A horizontal 42 mm square motor at a robot's base needs its wiring enclosed on one side, together with a rear-facing 15-pin D-sub socket (flange 39.1 x 12.5 mm, jack posts 33.32 mm apart) and three brake release buttons that are pressed from above. Distances run backward from the front face of the 32 mm thick plate that carries the motor: the plate's side stands 30 mm from the motor's axis and has M4 threads at 14 mm, 14 mm above and below the axis, and the leads leave the motor's side at 99, 119 and 144 mm, the last from an outlet that stands 23 mm from the axis. The axis is 23.5 mm above the bench, each button needs a 12.2 mm hole and 23 mm of depth with its tabs, the cabinet's plug pulls on the socket, and the yearly need is 50.

One long trough, open toward the motor, covers all three leads and lets them go straight in. It is milled from 6061 plate, 158 mm long, 42 high like the motor and 24 deep, and it stands 0.5 mm off the motor's side.

The plate stands 9 mm further out than the motor, so the box has an 8.5 mm step that lies on it. The front 24 mm is solid there and takes two M4 screws, with 8 mm under their heads. The plug's pull goes through this block into the plate.

Elsewhere the walls are 2 mm, thin enough for the buttons' nuts. The buttons stand 22 mm apart on top. Below their tabs 17 mm stays free for the wires. The rear wall is 9 mm thick, because the jack posts' M3 holes are drilled about 7.5 mm deep. The socket stands upright in it, as its flange is longer than the box is deep.

The three buttons look alike. Whoever presses the wrong one frees a joint that nobody holds, and the arm can drop. So BASE, SHOULDER and ELBOW are engraved on top in this order from the front, each beside its button, 3 mm high and 0.3 mm deep. They lie along the outer edge, where 4.5 mm is free beside the buttons' 14 mm heads, and are read from that side. SHOULDER is about 23 mm long and still clears the names next to it, as they are shorter. The letters are cut after the black anodising, so that they show bright.

The part in FreeCAD (millimetres):

```python
"""Motor box. Its open side on z = 0; x runs backward from the plate's front face, y upward from the height of the motor's axis."""

from math import ceil, radians, tan
import FreeCAD as App
import Part
from FreeCAD import Vector


PITCH = {2: 0.4, 2.5: 0.45, 3: 0.5, 4: 0.7, 5: 0.8, 6: 1.0}
CLEARANCE = {2: 2.2, 2.5: 2.9, 3: 3.4, 4: 4.5, 5: 5.5, 6: 6.6}
COUNTERBORE = {2: 4.3, 2.5: 4.8, 3: 6, 4: 8, 5: 9.5}
DRILL_POINT = 140
EDGE = 0.5  # chamfer on outer edges and at the mouths of seats

# named sets of sizes
class MOTOR_42:
    side = 42


class COUPLING:
    l, hub = 20, 7


class GEARBOX:
    shaft_l = 15


class MOTOR_BOX:
    gap, t, start, end, wall = 0.5, 24, 2, 160, 2
    room_from, room_end = 26, 151
    screws, grip = [(14, -14), (14, 14)], 8
    buttons = (45, 67, 89)


class MOTOR_SOCKET:
    t, holes, back = 0.8, 33.32, (27.5, 10.6, 4)


class BUTTON:
    hole, head = 12.2, 14


NOSE_END = 124
NOSE_FLANGE_W = 60
TABLE_MODULE = 0.8
GEAR_TEETH = 126
PINION_TEETH = 14
PINION_Y = TABLE_MODULE * (GEAR_TEETH + PINION_TEETH) / 2
NOSE_REACH = NOSE_END - PINION_Y
COUPLING_AT = 72
MOTOR_PLATE_T = COUPLING_AT + COUPLING.l - COUPLING.hub + GEARBOX.shaft_l - NOSE_REACH
BOX_ROOM_R = 5
MOTOR_BOX_STEP = (NOSE_FLANGE_W - MOTOR_42.side) / 2 - MOTOR_BOX.gap
# capitals of this font size are 3 high; they are cut after anodising, so that they show bright
BUTTON_NAMES, NAME_SIZE, NAME_DEPTH = ("BASE", "SHOULDER", "ELBOW"), 4.2, 0.3
NAME_Z = (MOTOR_BOX.t / 2 + BUTTON.head / 2 + MOTOR_BOX.t - EDGE) / 2  # midway between the buttons' heads and the outer edge's chamfer

# DejaVu Sans capitals: advance, then contours, the outer one first.
# Tuples are corners; a list between two corners holds a curve's controls and joints in turn.
FONT_UNITS = 6400
KERNING = {"BO": -112.5}
GLYPHS = {
    "A": (4378, [
        [(1831, 4666), (2547, 4666), (4325, 0), (3669, 0), (3244, 1197), (1141, 1197), (716, 0), (50, 0)],
        [(2188, 4044), (1331, 1722), (3047, 1722)],
    ]),
    "B": (4391, [
        [(628, 4666), (2241, 4666),
         [(2963, 4666), (3353, 4366), (3744, 4066), (3744, 3513), (3744, 3084), (3544, 2831), (3344, 2578)],
         (2956, 2516),
         [(3422, 2416), (3680, 2098), (3938, 1781), (3938, 1306), (3938, 681), (3513, 340), (3088, 0)],
         (2303, 0), (628, 0)],
        [(1259, 2228), (1259, 519), (2272, 519),
         [(2781, 519), (3026, 730), (3272, 941), (3272, 1375), (3272, 1813), (3026, 2020), (2781, 2228)],
         (2272, 2228)],
        [(1259, 4147), (1259, 2741), (2194, 2741),
         [(2656, 2741), (2882, 2914), (3109, 3088), (3109, 3444), (3109, 3797), (2882, 3972), (2656, 4147)],
         (2194, 4147)],
    ]),
    "D": (4928, [
        [(628, 4666), (1925, 4666),
         [(3281, 4666), (3915, 4102), (4550, 3538), (4550, 2338), (4550, 1131), (3912, 565), (3275, 0)],
         (1925, 0), (628, 0)],
        [(1259, 4147), (1259, 519), (2022, 519),
         [(2988, 519), (3436, 956), (3884, 1394), (3884, 2338), (3884, 3275), (3436, 3711), (2988, 4147)],
         (2022, 4147)],
    ]),
    "E": (4044, [
        [(628, 4666), (3578, 4666), (3578, 4134), (1259, 4134), (1259, 2753), (3481, 2753),
         (3481, 2222), (1259, 2222), (1259, 531), (3634, 531), (3634, 0), (628, 0)],
    ]),
    "H": (4813, [
        [(628, 4666), (1259, 4666), (1259, 2753), (3553, 2753), (3553, 4666), (4184, 4666),
         (4184, 0), (3553, 0), (3553, 2222), (1259, 2222), (1259, 0), (628, 0)],
    ]),
    "L": (3566, [
        [(628, 4666), (1259, 4666), (1259, 531), (3531, 531), (3531, 0), (628, 0)],
    ]),
    "O": (5038, [
        [(2522, 4750),
         [(3503, 4750), (4090, 4092), (4678, 3434), (4678, 2328), (4678, 1225), (4090, 567), (3503, -91), (2522, -91),
          (1538, -91), (948, 565), (359, 1222), (359, 2328), (359, 3434), (948, 4092), (1538, 4750)]],
        [(2522, 4238),
         [(1834, 4238), (1429, 3725), (1025, 3213), (1025, 2328), (1025, 1447), (1429, 934), (1834, 422), (2522, 422),
          (3209, 422), (3611, 934), (4013, 1447), (4013, 2328), (4013, 3213), (3611, 3725), (3209, 4238)]],
    ]),
    "R": (4447, [
        [(2841, 2188),
         [(3044, 2119), (3236, 1894), (3428, 1669)],
         (3622, 1275), (4263, 0), (3584, 0), (2988, 1197),
         [(2756, 1666), (2539, 1819), (2322, 1972)],
         (1947, 1972), (1259, 1972), (1259, 0), (628, 0), (628, 4666), (2053, 4666),
         [(2853, 4666), (3247, 4331), (3641, 3997), (3641, 3322), (3641, 2881), (3436, 2590), (3231, 2300)]],
        [(1259, 4147), (1259, 2491), (2053, 2491),
         [(2509, 2491), (2742, 2702), (2975, 2913), (2975, 3322), (2975, 3731), (2742, 3939), (2509, 4147)],
         (2053, 4147)],
    ]),
    "S": (4063, [
        [(3425, 4513), (3425, 3897),
         [(3066, 4069), (2747, 4153), (2428, 4238), (2131, 4238), (1616, 4238), (1336, 4038), (1056, 3838), (1056, 3469),
          (1056, 3159), (1242, 3001), (1428, 2844)],
         (1947, 2747), (2328, 2669),
         [(3034, 2534), (3370, 2195), (3706, 1856), (3706, 1288), (3706, 609), (3251, 259), (2797, -91), (1919, -91),
          (1588, -91), (1214, -16), (841, 59)],
         (441, 206), (441, 856),
         [(825, 641), (1194, 531), (1563, 422), (1919, 422), (2459, 422), (2753, 634), (3047, 847), (3047, 1241),
          (3047, 1584), (2836, 1778), (2625, 1972)],
         (2144, 2069), (1759, 2144),
         [(1053, 2284), (737, 2584), (422, 2884), (422, 3419), (422, 4038), (858, 4394), (1294, 4750), (2059, 4750),
          (2388, 4750), (2728, 4690), (3069, 4631)]],
    ]),
    "U": (4684, [
        [(556, 4666), (1191, 4666), (1191, 1831),
         [(1191, 1081), (1462, 751), (1734, 422), (2344, 422), (2950, 422), (3222, 751), (3494, 1081)],
         (3494, 1831), (3494, 4666), (4128, 4666), (4128, 1753),
         [(4128, 841), (3676, 375), (3225, -91), (2344, -91), (1459, -91), (1007, 375), (556, 841)],
         (556, 1753)],
    ]),
    "W": (6328, [
        [(213, 4666), (850, 4666), (1831, 722), (2809, 4666), (3519, 4666), (4500, 722), (5478, 4666),
         (6119, 4666), (4947, 0), (4153, 0), (3169, 4050), (2175, 0), (1381, 0)],
    ]),
}


def level(z, spots):
    return [App.Placement(Vector(x, y, z), App.Rotation()) for x, y in spots]


def sink(d, depth):
    """A flat-bottomed bore."""
    return Part.makeCylinder(d / 2, depth, Vector(0, 0, -depth))


def drill_tip(d):
    return d / 2 / tan(radians(DRILL_POINT / 2))


def drilled(d, depth):
    tip = drill_tip(d)
    return sink(d, depth).fuse(Part.makeCone(0, d / 2, tip, Vector(0, 0, -depth - tip)))


def thread_depth(d, screw_in):
    return ceil(2 * (screw_in + 1.5 * PITCH[d])) / 2


def tapped(d, screw_in):
    """A blind thread for a screw that goes in so far."""
    depth = thread_depth(d, screw_in)
    return drilled(d - PITCH[d], depth + 2 * PITCH[d]).fuse(sink(d, depth))


def counterbored(d, depth, through):
    return sink(CLEARANCE[d], through).fuse(sink(COUNTERBORE[d], depth))


def at(places, tool):
    return [tool.transformed(place.toMatrix()) for place in places]


def break_edges(piece, z, size=EDGE):
    """Chamfers the outline of the face at this height."""
    edges = [e for e in piece.Edges if abs(e.BoundBox.ZMin - z) < 0.01 and abs(e.BoundBox.ZMax - z) < 0.01]
    return piece.makeChamfer(size, edges)


def socket_screw_spots(s):
    return [(side * s.holes / 2, 0) for side in (-1, 1)]


MOTOR_SOCKET_PLACE = App.Placement(
    Vector(MOTOR_BOX.end, 0, MOTOR_BOX.t / 2),
    App.Rotation(Vector(0, 1, 0), Vector(0, 0, 1), Vector(1, 0, 0), "ZXY"),
)
MOTOR_SOCKET_SCREW_PLACES = [MOTOR_SOCKET_PLACE * spot for spot in level(0, socket_screw_spots(MOTOR_SOCKET))]
BUTTON_PLACES = [
    App.Placement(
        Vector(x, MOTOR_42.side / 2, MOTOR_BOX.t / 2),
        App.Rotation(Vector(0, 0, 1), Vector(1, 0, 0), Vector(0, 1, 0), "ZXY"),
    )
    for x in MOTOR_BOX.buttons
]


def rounded_block(start, end, width, height, radius, z=0):
    block = Part.makeBox(end - start, width, height, Vector(start, -width / 2, z))
    upright = [e for e in block.Edges if e.BoundBox.ZLength > height / 2]
    return block.makeFillet(radius, upright)


def motor_box_step():
    """Where it lies on the motor plate's side."""
    return rounded_block(-BOX_ROOM_R, MOTOR_PLATE_T + MOTOR_BOX.gap, MOTOR_42.side + 2 * BOX_ROOM_R + 2, MOTOR_BOX_STEP, BOX_ROOM_R)


def motor_box_room():
    return rounded_block(MOTOR_BOX.room_from, MOTOR_BOX.room_end, MOTOR_42.side - 2 * MOTOR_BOX.wall, MOTOR_BOX.t - MOTOR_BOX.wall, BOX_ROOM_R)


def motor_box_window():
    length, width = MOTOR_SOCKET.back[0] + 0.4, MOTOR_SOCKET.back[1] + 0.4
    depth = MOTOR_BOX.end - MOTOR_BOX.room_end
    window = rounded_block(-length / 2, length / 2, width, depth, 2.5, -depth)
    return window.transformed(MOTOR_SOCKET_PLACE.toMatrix())


def smooth_curve(points):
    """Quadratic arcs that run smoothly into each other, as one curve."""
    controls, joints = points[1::2], points[2::2]
    spans = [1.0]
    for before, joint, after in zip(controls, joints, controls[1:]):
        spans.append(spans[-1] * (after - joint).Length / (joint - before).Length)
    knots = [0.0]
    for span in spans:
        knots.append(knots[-1] + span)
    mults = [3] + [1] * (len(spans) - 1) + [3]
    curve = Part.BSplineCurve()
    curve.buildFromPolesMultsKnots([points[0]] + controls + [points[-1]], mults, knots, False, 2)
    return curve.toShape()


def contour_wire(contour, to_point):
    edges = []
    start, bend = to_point(contour[0]), []
    for item in contour[1:] + contour[:1]:
        if isinstance(item, list):
            bend = [to_point(p) for p in item]
            continue
        end = to_point(item)
        if bend:
            edges.append(smooth_curve([start] + bend + [end]))
        else:
            edges.append(Part.LineSegment(start, end).toShape())
        start, bend = end, []
    return Part.Wire(edges)


def engraved(name, x):
    """The letters of a name, centred on x."""
    pen, letters, points = 0, [], []
    for i, char in enumerate(name):
        advance, contours = GLYPHS[char]
        letters.append((pen, contours))
        for item in contours[0]:
            for p in item if isinstance(item, list) else [item]:
                points.append((pen + p[0], p[1]))
        pen += advance + KERNING.get(name[i:i + 2], 0)
    middle_x = (min(p[0] for p in points) + max(p[0] for p in points)) / 2
    middle_y = (min(p[1] for p in points) + max(p[1] for p in points)) / 2
    scale = NAME_SIZE / FONT_UNITS

    solids = []
    for offset, contours in letters:
        def to_point(p):
            return Vector(x + (offset + p[0] - middle_x) * scale, MOTOR_42.side / 2, NAME_Z - (p[1] - middle_y) * scale)

        blocks = [Part.Face(contour_wire(c, to_point)).extrude(Vector(0, -NAME_DEPTH, 0)) for c in contours]
        letter = blocks[0]
        for counter in blocks[1:]:
            letter = letter.cut(counter)
        solids.extend(letter.Solids)
    return solids


def button_names():
    """On top, each beside its button; they are read from the outer side."""
    return [letter for x, name in zip(MOTOR_BOX.buttons, BUTTON_NAMES) for letter in engraved(name, x)]


b = MOTOR_BOX
box = rounded_block(b.start, b.end, MOTOR_42.side, b.t, 1)
box = break_edges(box, b.t)
box = box.cut(motor_box_step())
box = box.cut(motor_box_room())
box = box.cut(motor_box_window())
tools = at(level(b.t, b.screws), counterbored(4, b.t - MOTOR_BOX_STEP - b.grip, b.t - MOTOR_BOX_STEP))
tools += at(MOTOR_SOCKET_SCREW_PLACES, tapped(3, 6 - MOTOR_SOCKET.t))
tools += at(BUTTON_PLACES, sink(BUTTON.hole, b.wall))
for tool in tools:
    box = box.cut(tool)
box = box.cut(button_names())

result = box
Part.show(result)
```
